Sliding on the table under taut cloth, this foot carries the lower half of a textile cutter's shear. Take as datum the table point below the blade axis, in the blade's face: x to the heel, y behind the blade, z up. The 100 mm blade turns at z 58; the head's 36 mm round foot at (1, 0), cut flat at x −12.7, reaches down to z 4.2, with three M4 screws on 14 mm radius at 55°, 125° and 270° and 3 mm dowels at (1, 13) and (−7.5, −8.5), and its plate overhangs at z 10.3; a 7 mm wide counter-blade arm, y −7 to 0 (to 3.1 round its pin) and z 3.05 to 8.2, swings on a 3 mm pin at (−53, 0) and ends at x −19 (the counter-blade on it at x −13.2, and the head of that blade's screw, at x −24, stands out to y 1.8), pushed at x −48, z 5.4 by a 4 mm spring and M5 set screw from the −y side; a 3 mm cover plate tops out at z 11.5, with an M3 screw at (9.5, −8); its nose has a 12 mm radius about (−45, −3.5), its front edge lies at y −15.5, and its rear edge at y 8.5 as far as x −40, at y −5 to x −12.7 and at y −1.5 to its end at x 13. Keep within 140 x 55 mm and the nose under 2 mm; snags load the tip with 100 N, and 500 are needed yearly.

Cloth must climb this piece without catching, so the nose starts 1 mm thick and rises to the full 10 mm over 27.5 mm, a slope of 18°. The plan is 124 x 49 mm with rounded corners. I mill it from 6061-T6 bar and coat it with PTFE for low friction, with threads and fits masked.

The round recess is 0.2 mm wider than the head's foot on each side, because the two dowels do the locating. Counterbores 2.2 mm deep bring the M4 button heads flush with the underside and leave a 2 mm web to clamp.

The arm's pocket has its floor at 3 mm, which gives the arm 0.05 mm to swing freely. Its rear wall stops the arm when the blade is out. Inner corners of 1.7 mm radius let a 3 mm cutter through.

The spring runs in the 4.2 mm tapping bore of the M5 thread, so one drilling serves both.

CAD program (CadQuery, mm):

```python
"""Base."""

from math import cos, radians, sin
import cadquery as cq

BASE_NOSE, BASE_HEEL, BASE_W, BASE_T = -95, 29, 49, 10
RAMP_X, RAMP_TIP, NOSE_R, HEEL_R = -67.5, 1, 10, 7
SECTOR_TOP, SECTOR_T = 11.5, 3.04  # let into the base
SECTOR_Z = SECTOR_TOP - SECTOR_T
SECTOR_NOSE, SECTOR_R = (-45, -3.5), 12
SECTOR_NOTCH, SECTOR_END, SECTOR_EDGE = (-40, -12.7, -5), 13, -1.5
SECTOR_SCREW, SECTOR_SCREW_SEAT = (9.5, -8), SECTOR_TOP - 8
FOOT_AT, FOOT_D, FOOT_Z, FOOT_FLAT = (1, 0), 36, 4.2, -12.7
FOOT_SCREWS = [(FOOT_AT[0] + 14 * cos(radians(a)), 14 * sin(radians(a))) for a in (55, 125, 270)]
FOOT_SCREW_SEAT = 2.2
FOOT_DOWELS = [(1, 13), (-7.5, -8.5)]
DOWEL_D = 3
DOWEL_TIGHT = DOWEL_D - 0.02
POCKET_Z, POCKET_Y, POCKET_STOP = 3, -8, 0.2  # the holder's pocket; its wall stops the counter-blade when the blade is out
HOLDER_PIVOT, HOLDER_EYE = (-53, 0), 3.1  # in the blade's plane, so that the blade's drag can't open the shear
COUNTER_X = -38.5
COUNTER_SCREW = (-24, 5.7)
GRUB_AT = (-48, 5.4)
GRUB_TAP = 8.5


def bore(points, d, z0, z1):
    return cq.Workplane("XY", origin=(0, 0, z0)).pushPoints(points).circle(d / 2).extrude(z1 - z0)


def sector_seat():
    gap = 0.4
    (x, y), r = SECTOR_NOSE, SECTOR_R + gap
    x0, x1, y1 = SECTOR_NOTCH[0] + gap, SECTOR_NOTCH[1] - gap, SECTOR_NOTCH[2] + gap
    end, edge, mid = SECTOR_END + gap, SECTOR_EDGE + gap, SECTOR_Z + SECTOR_T / 2
    corners = cq.selectors.NearestToPointSelector((end, y - r, mid)) + cq.selectors.NearestToPointSelector((x0, y + r, mid))
    return (
        cq.Workplane("XY", origin=(0, 0, SECTOR_Z))
        .moveTo(x, y + r)
        .threePointArc((x - r, y), (x, y - r))
        .lineTo(end, y - r)
        .lineTo(end, edge)
        .lineTo(x1, edge)
        .lineTo(x1, y1)
        .lineTo(x0, y1)
        .lineTo(x0, y + r)
        .close()
        .extrude(SECTOR_T)
        .edges(corners)
        .fillet(1.2)
    )


def holder_pocket():
    (x, y), r, x1 = HOLDER_PIVOT, HOLDER_EYE + 0.4, COUNTER_SCREW[0] - 4
    return (
        cq.Workplane("XY", origin=(0, 0, POCKET_Z))
        .polyline([(x - r, POCKET_Y), (FOOT_FLAT + 1, POCKET_Y), (FOOT_FLAT + 1, 3), (x1, 3), (x1, POCKET_STOP), (COUNTER_X + 1, POCKET_STOP),
                   (x + r, y + r), (x - r, y + r)])
        .close()
        .extrude(BASE_T)
        .edges("|Z")
        .filter(lambda e: e.Center().x > x1 - 1 and abs(e.Center().y - POCKET_STOP) > 1)
        .fillet(1.7)
        .edges("|Z and <X")
        .fillet(r)
    )


base = (
    cq.Workplane("XY")
    .moveTo((BASE_NOSE + BASE_HEEL) / 2, 0)
    .rect(BASE_HEEL - BASE_NOSE, BASE_W)
    .extrude(BASE_T)
    .edges("|Z and <X")
    .fillet(NOSE_R)
    .edges("|Z and >X")
    .fillet(HEEL_R)
)
ramp = (
    cq.Workplane("XZ")
    .polyline([(BASE_NOSE, RAMP_TIP), (RAMP_X, BASE_T), (BASE_NOSE, BASE_T)])
    .close()
    .extrude(BASE_W, both=True)
)
base = base.cut(ramp).cut(sector_seat()).cut(holder_pocket())

base = (
    base.cut(bore([FOOT_AT], FOOT_D + 0.4, FOOT_Z, BASE_T))
    .cut(bore(FOOT_SCREWS, 4.5, 0, BASE_T))
    .cut(bore(FOOT_SCREWS, 8.5, 0, FOOT_SCREW_SEAT))
    .cut(bore([SECTOR_SCREW], 3.4, 0, BASE_T))
    .cut(bore([SECTOR_SCREW], 6.5, 0, SECTOR_SCREW_SEAT))
    .cut(bore([HOLDER_PIVOT, *FOOT_DOWELS], DOWEL_TIGHT, 0, BASE_T))
)

side = cq.Workplane("XZ", origin=(0, -BASE_W / 2, 0)).moveTo(*GRUB_AT)
base = base.cut(side.circle(5 / 2).extrude(-GRUB_TAP))
base = base.cut(side.circle(4.2 / 2).extrude(-(BASE_W / 2 + POCKET_Y + 1)))

result = base
```
